Job: close the side of an indoor bench between seat and arm, and look good to the person sitting beside it. The outside may be plain.

The frame's opening is 490 mm long and 330 mm high. All four members have a groove 14 mm wide and 14 deep, centred 21 mm in from the legs' outer faces. Foam pads 6 mm thick go into the upper and lower grooves and should work at about 4 mm. A cushion's side stands 65 mm in from the same outer faces.

A sitter may press 400 N outward on the middle. Air humidity runs from 30 to 65% over the year, and the panel must neither split nor push the frame apart. 80 a year, with no moulds.

Swelling decides this part. It is oak with horizontal grain, so nearly all movement is in height: about 1.5% of 350 mm, or 5 mm. The panel is 350 mm high, which leaves 4 mm of room in each of the upper and lower grooves. Lengthwise it is 514.8 mm, with 1.6 mm of room at each end. No edge is glued to the frame.

Narrow strips are glued up and planed, then the ground is routed down round one raised field. Ground and edges are 13.8 mm thick, for 0.2 mm of play in the groove. The field rises toward the sitter in two 4 mm steps with 3 mm bevels, to 21.8 mm in all. A flat border of 28 mm shows all round it.

Even at ground thickness, 400 N at the middle gives 49,000 / 11,100 = 4.4 MPa. The long edges are rounded 2 mm to enter the grooves easily.

The model, in CadQuery:

```python
"""Side panel."""

import cadquery as cq

SIDE_SPAN = 490  # between a front and a rear post
FRONT_H = 730
SEAT_Z = 400
PLAY = 0.2
GROOVE_W, GROOVE_DEPTH, PANEL_R = 14, 14, 2
END_ROOM, SWELL_ROOM = 1.6, 4  # at the bottom of the grooves
STEP_H, STEP_W, STEP_BEVEL = 4, 10, 3  # each field rises in two bevelled steps
SIDE_BORDER = 28
GROUND_T = GROOVE_W - PLAY
SIDE_PANEL = (SIDE_SPAN + 2 * (GROOVE_DEPTH - END_ROOM), FRONT_H - SEAT_Z + 2 * (GROOVE_DEPTH - SWELL_ROOM))
SIDE_FIELD = (SIDE_SPAN - 2 * SIDE_BORDER, FRONT_H - SEAT_Z - 2 * SIDE_BORDER)
SIDE_FIELDS = [(0, SIDE_PANEL[1] / 2)]
size = SIDE_PANEL
field = SIDE_FIELD
centres = SIDE_FIELDS

panel = (
    cq.Workplane("XY")
    .box(size[0], GROUND_T, size[1], centered=(True, True, False))
    .edges("|X")
    .fillet(PANEL_R)
)
for step in (0, 1):
    raised = (
        cq.Workplane("XZ")
        .workplane(offset=GROUND_T / 2 + step * STEP_H)
        .pushPoints(centres)
        .rect(field[0] - 2 * step * STEP_W, field[1] - 2 * step * STEP_W)
        .extrude(STEP_H)
        .faces("<Y")
        .edges()
        .chamfer(STEP_BEVEL)
    )
    panel = panel.union(raised)

result = panel
```
